A toy dog's tail is its touch switch: pushing it back and down rocks it 8° about its root. You design the left half, 100,000 a year; a right half meets it at the middle plane.

From the pivot's axis, at the middle plane:
- The pivot is a fixed ABS boss, 5.55 mm thick at the middle plane and 5.7 mm at 6 mm to the left. The tail has 6.15 mm of room to the left.
- It leaves the body by a round opening, 15 mm wide at the pivot, that widens backward.
- 10.5 mm below, a switch button ends 3.4 mm ahead. A 2 mm rubber pad goes on the tail to meet it. A 5 mm coil spring round the button bears on the tail and on a wall 5.6 mm ahead.
- Stops: in front, 14.2 to 15.5 mm below and 3 mm ahead; behind, 12.4 to 13.5 mm below and 1.5 mm behind.
- The right half has a 2.1 mm hole, 5.5 mm deep, 20.1 mm behind and 24.4 mm above.

A child may push the tip with 30 N.

The tail is a lever with a visible end and a hidden one. It is split at the middle plane, so each half is a simple open ABS shell that draws sideways, and ABS halves can be cemented.

Outside, the shell is 1.9 mm thick and curls upward on a 22.5 mm radius, with a panel sunk 0.6 mm in its upper side. The root is a drum of 11 mm diameter, reaching 6 mm to the left, with a 5.95 mm bore that clears the thick end of the boss.

Below the drum an arm 2.4 mm thick reaches 15 mm down to the spring, the pad and the stops. The tip's far edge is about 41 mm from the pivot, so 30 N there gives 30 × 41/14.6 ≈ 84 N at the front stop. A gusset doubles the arm's thickness toward the drum. With both halves sharing, 10 mm in all, the stress stays near 25 MPa, a little over half of what ABS bears.

A 2 mm pin, 2.5 mm long, enters the right half's hole and lines up the curled ends.

CAD program (CadQuery, mm):

```python
"""Tail left. The pivot's axis runs along Y through x = 91, z = 44, and the middle plane is y = 0; -X is ahead, -Y is the dog's left and Z is up."""

from math import cos, pi, radians, sin, tan
import cadquery as cq

THIN = 1.5  # the toy's usual thin wall; the tail's shell is 0.4 thicker
DRAFT = 0.6  # degrees, on posts, wells, ribs and flat walls
BIG_SCREW = (2.6, 4.9, 2.05, 5.4)
TAIL_AT = (91, 44)
TAIL_RISE, TAIL_BEND = 6, 22.5  # its angle at the root, the radius that it curls up by
TAIL_ROWS = [(0, -5, 5, 5, 0, 2), (8, -7.5, 7.5, 7, 0, 2), (20, -9.3, 9.3, 8.8, 0, 2), (32, -9.9, 9.9, 9.6, 0, 2), (38.5, -9.7, 9.7, 9.4, 0, 2), (42.5, -5, 5, 5, 0, 2), (42.5, -1, 1, 1, 0, 2)]
TAIL_PANEL = (8, 34, 1.5, 0.6)  # sunk in its upper side: from, to, edge, depth
TAIL_RIDGE = [(0.3, 13), (0.6, 22), (0.3, 31), (-1.9, 24), (-1.6, 17)]  # along each edge of the panel: out from the middle, along the tail
TAIL_DRUM = (11, 6)
TAIL_ARM = (90.1, 92.5, 29, 5)
TAIL_GUSSET = (32, 39, 2.4)


def blend(rows, t):
    """The row at t (0 to 1) on the smooth curve that the rows guide: a clamped cubic B-spline."""
    n = len(rows)
    knots = [0] * 3 + [k / (n - 3) for k in range(n - 2)] + [1] * 3
    k = max(min(int(t * (n - 3)), n - 4), 0)
    near = [list(row) for row in rows[k:k + 4]]
    for level in (1, 2, 3):
        for j in range(3, level - 1, -1):
            a = (t - knots[k + j]) / (knots[k + j + 4 - level] - knots[k + j])
            near[j] = [p + (q - p) * a for p, q in zip(near[j - 1], near[j])]
    return near[3]


def form(rows, warp):
    """A skin round Z as a point for each (t, angle). Rows: z, front x, back x, half width, egg (wider at the back), fullness (2 is an ellipse)."""
    def point(t, angle):
        z, x0, x1, half, egg, n = blend(rows, t)
        c, s = cos(angle), sin(angle)
        out = (abs(c) ** n + abs(s) ** n) ** (-1 / n)
        return warp(cq.Vector((x0 + x1) / 2 + (x1 - x0) / 2 * c * out, half * s * out * (1 + egg * c * out), z))
    return point


def grown(point, t, angle, grow):
    """The point that lies grow outside the skin."""
    if not grow:
        return point(t, angle)
    normal = (point(t, angle + 0.02) - point(t, angle - 0.02)).cross(point(t + 0.004, angle) - point(t - 0.004, angle))
    return point(t, angle) + normal.normalized() * grow


def sculpt(point, grow=0.0, rings=20, spokes=28, start=1.6):
    """The solid inside a skin, lofted through rings and closed flat at both ends."""
    angles = [start + 2 * pi * k / spokes for k in range(spokes)]
    wires = []
    for i in range(rings + 1):
        t = i / rings - sin(2 * pi * i / rings) * 0.125  # closer at the ends
        ring = [grown(point, t, a, grow) for a in angles]
        if i in (0, rings):
            middle = sum(ring, cq.Vector()) * (1 / len(ring))
            normal = sum(((p - middle).cross(q - middle) for p, q in zip(ring, ring[1:])), cq.Vector()).normalized()
            ring = [p - normal * (p - middle).dot(normal) for p in ring]
        edge = cq.Edge.makeSpline(ring, periodic=True, parameters=[*angles, start + 2 * pi])
        wires.append(cq.Wire.assembleEdges([edge]))
    return cq.Workplane(obj=cq.Solid.makeLoft(wires))


def across(y):
    """The side view at y: sketch in (x, z); its normal points to the dog's left, -Y."""
    return cq.Workplane("XZ", origin=(0, y, 0))


def pin(at, y0, y1, d, draft=0.0):
    """A post across the dog at (x, z), from y0 to y1, of diameter d at its start, narrowing by the draft."""
    start, way, length = cq.Vector(at[0], y0, at[1]), cq.Vector(0, y1 - y0, 0), abs(y1 - y0)
    if draft:
        solid = cq.Solid.makeCone(d / 2, d / 2 - length * tan(radians(draft)), length, start, way)
    else:
        solid = cq.Solid.makeCylinder(d / 2, length, start, way)
    return cq.Workplane(obj=solid)


def curled(p):
    """Bends the tail's length, z, into an arc that rises from the rump."""
    turn, r = radians(TAIL_RISE) + p.z / TAIL_BEND, TAIL_BEND + p.x
    return cq.Vector(TAIL_AT[0] - TAIL_BEND * sin(radians(TAIL_RISE)) + r * sin(turn), -p.y, TAIL_AT[1] + TAIL_BEND * cos(radians(TAIL_RISE)) - r * cos(turn))


def flat(r, s):
    """The (x, z) of a point r out from the tail's middle and s along it."""
    p = curled(cq.Vector(r, 0, s))
    return (p.x, p.z)


def tail(grow=0.0):
    return sculpt(form(TAIL_ROWS, lambda p: curled(cq.Vector(p.x, -p.y - 0.15, p.z))), grow, 20, 20)


TAIL_PEG = flat(0, 35)


def tail_room(depth):
    return tail(-depth).cut(pin(TAIL_AT, 10, -10, TAIL_DRUM[0] + 2 * (depth - THIN) + 0.2))


def tail_half():
    start, end, edge, sunk = TAIL_PANEL
    panel = (
        across(3)
        .moveTo(*flat(edge, start))
        .threePointArc(flat(edge, (start + end) / 2), flat(edge, end))
        .lineTo(*flat(-14, end))
        .lineTo(*flat(-14, start))
        .close()
        .extrude(15)
        .edges("|Y")
        .fillet(1.5)
    )
    ridge = (
        cq.Sketch()
        .spline([flat(*p) for p in TAIL_RIDGE[:3]])
        .spline([flat(*p) for p in TAIL_RIDGE[2:] + TAIL_RIDGE[:1]])
        .assemble()
    )
    (front, back, low, half), (z0, z1, gusset) = TAIL_ARM, TAIL_GUSSET
    arm = (
        across(0)
        .polyline([(front, low), (back, low), (back, z0), (back + gusset, z1), (back + gusset, z1 + 1.6), (front, z1 + 1.6)])
        .close()
        .extrude(half, taper=DRAFT)
    )
    other_half = across(0).moveTo(105, 55).rect(100, 100).extrude(-20)
    return (
        tail()
        .cut(panel.cut(tail(-sunk)))
        .union(across(-4).placeSketch(ridge).extrude(8).intersect(tail(-sunk / 3)))
        .union(pin(TAIL_AT, 1, -TAIL_DRUM[1], TAIL_DRUM[0], DRAFT))  # the root
        .cut(tail_room(THIN + 0.4))
        .cut(pin(TAIL_AT, 1, -10, BIG_SCREW[3] + 0.55))  # clears the thick end of its drafted boss
        .cut(pin(TAIL_AT, -TAIL_DRUM[1], -12, BIG_SCREW[1] + 4.2))
        .cut(other_half)
        .union(arm)
        .union(pin(TAIL_PEG, 0, -12, 4, -DRAFT).intersect(tail(-1.2)))
    )


result = tail_half().union(pin(TAIL_PEG, -1, 2.5, 2, 1))
```
